One end of a ventilated gas cabinet must be closed for good, over an opening 900 mm wide and 2,187 mm high between steel frame tubes 40 mm deep. Inside, four steel shelves end 8 mm behind the tubes' outer faces. The exhaust holds the cabinet about 50 Pa below the room, so leaks at the edges count. An emergency button that needs a 22.3 mm hole is mounted here, 820 mm from the opening's front edge and 1,184 mm above its lower edge; it is pushed with about 40 N. The cabinet stands indoors, and 20 are built a year.

Nobody needs to open this end, so a welded skin beats a screwed panel with a gasket. It is a flat DC01 sheet of 898 × 2,185 mm, laser cut and enamelled together with the frame. Its outer face lies 6 mm behind the tubes' outer faces, which leaves 0.5 mm to the shelves. A welded frame isn't true to the millimetre, and a sheet as large as the opening would have no play to enter it, so this one is 1 mm short on every edge. The weld runs all round and closes the gap.

The suction decides whether a plain sheet will do. At 1.5 mm thick and 898 mm wide, 50 Pa bows it by about 1.3 mm if the edges are held rigidly, and by less than 7 mm if they could turn freely. Neither matters to the welded edges, and the shelves stop the sheet after 0.5 mm where it meets them, so I add no folds or ribs.

The only opening is the button's 22.3 mm hole. It lies 79 mm from the rear edge, where the frame tube is near and takes most of the push; in the middle of the sheet each push would make it drum.

The model, in FreeCAD:

```python
"""Gas end skin, drawn lying flat.

The origin is the middle of the outer face, which lies on z = 0; x runs to the cabinet's rear, y up.
GAS_STOP is measured from the cabinet's front and the floor, 40 and 56 mm outside the opening's edges.
"""

import FreeCAD as App
import Part
from FreeCAD import Vector

DEPTH = 980
BOX = 40
RAIL_H = 50
FOOT_H = 6
SILL_TOP = FOOT_H + RAIL_H
CEILING_Z = 2243
INNER_DEPTH = DEPTH - 2 * BOX
SKIN = 1.5
PLAY = 1  # on every edge, so that the sheet enters the welded frame
STOP_Z = 1240
STOP_HOLE = 22.3
GAS_STOP = (860, STOP_Z)

UPRIGHT_L = CEILING_Z - SILL_TOP
UPRIGHT_Z = (SILL_TOP + CEILING_Z) / 2
w = INNER_DEPTH - 2 * PLAY
h = UPRIGHT_L - 2 * PLAY
t = SKIN
screws = [(GAS_STOP[0] - DEPTH / 2, GAS_STOP[1] - UPRIGHT_Z)]
d = STOP_HOLE

panel = Part.makeBox(w, h, t, Vector(-w / 2, -h / 2, -t))
for x, y in screws:
    panel = panel.cut(Part.makeCylinder(d / 2, t, Vector(x, y, -t)))

result = panel
Part.show(result)
```
